- Cover for the outer side of a right hip drive, between an inner shell and a round motor dome.
- Datum: hip axis and drive plate's outer face; x to the motor axis, 95.3 mm behind; heights outward.
- Inner shell: rim at height 4, 2 mm wall. Its outline is a 50 mm radius round the hip and 65 round the motor, joined by hollow curves of radius 100. At the top the rim is cut away for 57 mm, where the drive plate's neck and the cables leave under a cover of their own.
- Drive plate: M3 screws come through at (−30.8, ±30.8) and (148.8, ±24.9).
- Dome: 130 mm diameter, rim at 42, with a 3 mm deep lip inside. Three M3 screws on a 116 mm circle, the first at 0 degrees; the dome's posts for them end at 38.7.
- Under the cover, hip stops reach 38.5. Above it a leg link sweeps from 42, on a 42 mm hub through the cover.
- The motor warms up; dust falls from above.
- 100 a year, no tooling money.

A mould is ruled out, so the shell is printed in PA12, which also allows posts, lips and vents in one piece. Walls are 2 mm.

The tight spot is over the hip. Between the stops at 38.5 and the link at 42 there is 3.5 mm, so the flat deck runs from 39 to 41: half a millimetre clear below and one above. Its hole is 44 mm, a millimetre round the turning hub. The deck's edge is rounded at 9 mm.

At the inner seam a 1.2 mm lip reaches 3 mm inside the neighbouring rim, with a 0.3 mm gap for print scatter. The lap closes the joint to dust, except at the top where the neighbouring rim is cut away; there only the neck's own cover shields it. Four posts on the drive plate and three bosses under the dome take M3 metal inserts, since threads in nylon would wear. Below height 4 the posts are 7.2 mm thick. At 8 mm the two at the motor end would reach 59 + 4 = 63 mm from the motor axis, just where the inner shell's wall begins, and the 0.3 mm gap would be lost; at 7.2 mm they end at 62.6, 0.4 mm clear, with 1.6 mm of nylon round the inserts' 4 mm holes. Five slots, 3 × 18 mm, vent the motor from the underside, where dust does not settle.

The model, in FreeCAD:

```python
"""Right middle shell."""

from math import cos, radians, sin, sqrt
import FreeCAD as App
import Part
from FreeCAD import Vector

print_gap = 0.3
insert_length = {3: 5, 4: 6}


def polar(r, angle, x=0, y=0):
    return x + r * cos(radians(angle)), y + r * sin(radians(angle))


def bolt_circle(d, count, first=0):
    return [polar(d / 2, first + 360 * k / count) for k in range(count)]


motor_x = 95.3
seal_bore = 42
front_r, rear_r, waist_r, wall = 50, 65, 100, 2
seam_z = 4
deck_z = 41
cap_seam = 42
deck_edge = 9
lip_wall, lip_height, boss_d = 1.2, 3, 8
shell_bolts = [polar(43.5, 135), polar(43.5, -135), polar(59, 25, motor_x), polar(59, -25, motor_x)]
dome_bolts = bolt_circle(116, 3)
vent_angles, vent_size = (-60, -70, -80, -90, -100), (3, 18)


def posts(spots, d, z0, z1):
    return [Part.makeCylinder(d / 2, abs(z1 - z0), Vector(x, y, min(z0, z1))) for x, y in spots]


def insert_holes(spots, d, face, way):
    return posts(spots, d + 1, face, face + way * (insert_length[d] + 2))


def lobes(inset, z, height):
    """The hip case's outline, less inset all round: two lobes and a hollow waist."""
    a, b = front_r + waist_r, rear_r + waist_r
    x = (a * a - b * b + motor_x ** 2) / 2 / motor_x
    centre, rear = Vector(x, sqrt(a * a - x * x), 0), Vector(motor_x, 0, 0)
    p = centre * ((front_r - inset) / a)
    q = rear + (centre - rear) * ((rear_r - inset) / b)
    p2, q2 = Vector(p.x, -p.y, 0), Vector(q.x, -q.y, 0)
    waist_y = centre.y - waist_r - inset
    outline = Part.Wire([
        Part.Arc(p, Vector(inset - front_r, 0, 0), p2).toShape(),
        Part.Arc(p2, Vector(x, -waist_y, 0), q2).toShape(),
        Part.Arc(q2, Vector(motor_x + rear_r - inset, 0, 0), q).toShape(),
        Part.Arc(q, Vector(x, waist_y, 0), p).toShape(),
    ])
    outline.translate(Vector(0, 0, z))
    return Part.Face(outline).extrude(Vector(0, 0, height))


def lobed_body(inset, z0, z1, edge):
    body = lobes(inset, z0, z1 - z0)
    rim = [e for e in body.Edges if abs(e.CenterOfMass.z - z1) < 1e-3]
    return body.makeFillet(edge - inset, rim)


def make_left_middle_shell():
    rear = [(motor_x, 0)]
    shell = lobed_body(0, seam_z, deck_z, deck_edge)
    shell = shell.fuse(posts(rear, 2 * rear_r, seam_z, cap_seam))
    shell = shell.cut(lobed_body(wall, seam_z - 1, deck_z - wall, deck_edge))
    shell = shell.cut(posts(rear, 2 * (rear_r - wall), seam_z, cap_seam))

    # lapped seam
    lip = lobes(wall + print_gap, seam_z - lip_height, lip_height)
    lip = lip.fuse(lobes(wall / 2, seam_z, 2))
    lip = lip.cut(lobes(wall + print_gap + lip_wall, seam_z - lip_height, lip_height + 2))
    shell = shell.fuse(lip)

    dome_spots = [(motor_x + x, y) for x, y in dome_bolts]
    bosses = posts(shell_bolts, boss_d - 0.8, 0, seam_z)  # clear of the inner shell's wall
    bosses += posts(shell_bolts, boss_d + 1.6, seam_z, 12)
    bosses += posts(dome_spots, boss_d + 3, cap_seam - 11, cap_seam - lip_height - print_gap)
    shell = shell.fuse(bosses)

    cuts = insert_holes(shell_bolts, 3, 0, 1)
    cuts += insert_holes(dome_spots, 3, cap_seam - lip_height - print_gap, -1)
    cuts += posts([(0, 0)], seal_bore + 2, deck_z - wall, deck_z)
    width, height = vent_size
    for a in vent_angles:
        vent = Part.makeBox(5, width, height, Vector(rear_r - 1 - 5 / 2, -width / 2, 19 - height / 2))
        vent.rotate(Vector(0, 0, 0), Vector(0, 0, 1), a)
        vent.translate(Vector(motor_x, 0, 0))
        cuts.append(vent)
    return shell.cut(cuts).removeSplitter()


result = make_left_middle_shell().mirror(Vector(0, 0, 0), Vector(0, 1, 0))
Part.show(result)
```
